Each of a raft's two solar hatches is locked shut at two points, and the same four pieces serve as the grips by which one person lifts it. Measure from the outer face of the hatch's end member, which is welded stainless tube. Beyond it lies a 50 mm wide ring member, its top level with the hatch's underside, with an M8 thread 25 mm out. A hand pulls up with as much as 91 N, often wet and without gloves. Forty a year, for outdoor use.

One flat piece can be both lock and handle if it reaches past the ring. I make it 75 mm long and 40 mm wide, so it crosses the 50 mm member and leaves 25 mm for the fingers. A 9 mm hole, 25 mm from the root, takes the M8 screw.

It is laser-cut from 8 mm stainless plate and welded to the hatch. With the whole 91 N at the tip, the root sees 6.8 N m, or 16 MPa. The two outer corners have 8 mm radii, and the piece is tumbled before welding, since bare hands hold its edges. Paint follows with the hatch.

The part in build123d (millimetres):

```python
"""Hatch tab."""

from build123d import *

TUBE = 50
HALF = TUBE / 2
CLEAR = {3: 3.4, 4: 4.5, 5: 5.5, 6: 6.6, 8: 9, 10: 11, 12: 13.5, 16: 17.5}  # ISO 273 medium
TAB_L = 75
TAB_W = 40
TAB_T = 8

with BuildPart() as part:
    with BuildSketch() as outline:
        Rectangle(TAB_L, TAB_W, align=(Align.MIN, Align.CENTER))
        fillet(outline.vertices().group_by(Axis.X)[-1], 8)
        with Locations((HALF, 0)):
            Circle(CLEAR[8] / 2, mode=Mode.SUBTRACT)
    extrude(amount=TAB_T)

result = part.part
```
